- Two of these hang under a square boom tube and take two hydraulic cylinders between them.
- Datum: the lift cylinder's pin, 25 mm. Rearward and up are positive, in mm.
- The boom's flat underside lies at +130.
- The telescope cylinder's 25 mm pin lies at (−124, 65).
- Both cylinder eyes are 82 mm wide and have self-lubricating bushes; the pair of lugs stands 84 mm apart.
- Peak loads at 180 bar: 69 kN from the lift cylinder, pushing up into the boom, and 23 kN along the boom from the telescope cylinder. Each pair shares them equally. As the boom swings from −20° to 65°, the lift cylinder's push leans from 28° rearward to 53° forward of square to the boom, so up to 55 kN of it runs along the boom.
- Both pins must come out for service. Outdoor use.
- 300 a year.

Putting both pins in one plate fixes their distance by the cut and saves a second pair of lugs. The plate is 20 mm S355, laser cut, welded to the boom and then reamed.

Each lug takes 34.6 kN from the lift pin. Over 25 × 20 mm that is a bearing pressure of 69 MPa, which is low for S355 at rest. The bushes in the cylinders' eyes take the swing, so the plain hole needs none.

The outline follows the forces. A deep nose reaches down round the lift pin with about 23 mm of steel outside the hole, and widens upward into the boom. A shallower tongue runs forward to the telescope pin, with about 24 mm below that hole.

The top edge is straight and 275 mm long. It spreads the lift force along the tube's wall and gives a long weld, which with the boom at 65° also takes up to 28 kN of shear from each lug's lift pin. The inner corner between nose and tongue is rounded to 20 mm, to avoid a sharp notch.

The model, in OpenSCAD:

```openscad
// Lift lug.

$fn = 96;

PIN_D = 25;
HEAVY_T = 20;
LIFT_EYE = [974, 1180];
BOOM_Z = 1385;
BOOM_W = 150;
BOOM_LOW = BOOM_Z - BOOM_W / 2;
TELE_FOOT = [850, 1245];

function unit(v) = v / norm(v);
function spot(c) = [c[0], c[1]];

// The points of an arc of radius r that rounds corner b between its neighbours a and c.
function arc(a, b, c, r, steps = 32) =
    let (
        back = unit(a - b),
        on = unit(c - b),
        half = acos(back * on) / 2,
        centre = b + unit(back + on) * r / sin(half),
        first = b + back * r / tan(half) - centre,
        start = atan2(first[1], first[0]),
        sweep = sign(cross(on, back)) * (180 - 2 * half)
    )
    [for (i = [0 : steps])
        centre + r * [cos(start + sweep * i / steps), sin(start + sweep * i / steps)]];

// A face through the corners [u, v]; a third number rounds that corner.
module outline(corners) {
    n = len(corners);
    polygon([
        for (k = [0 : n - 1])
            each len(corners[k]) > 2
                ? arc(spot(corners[(k + n - 1) % n]), spot(corners[k]),
                      spot(corners[(k + 1) % n]), corners[k][2])
                : [corners[k]]
    ]);
}

module holes(d, spots) {
    for (s = spots)
        translate(s) circle(d = d);
}

module lift_lug() {
    linear_extrude(HEAVY_T)
        // The piece's origin is on the lift eye.
        translate(-LIFT_EYE)
            difference() {
                outline([[1075, BOOM_LOW], [800, BOOM_LOW], [815, 1208, 30], [905, 1208, 20], [975, 1098, 42]]);
                holes(PIN_D, [LIFT_EYE, TELE_FOOT]);
            }
}

lift_lug();
```
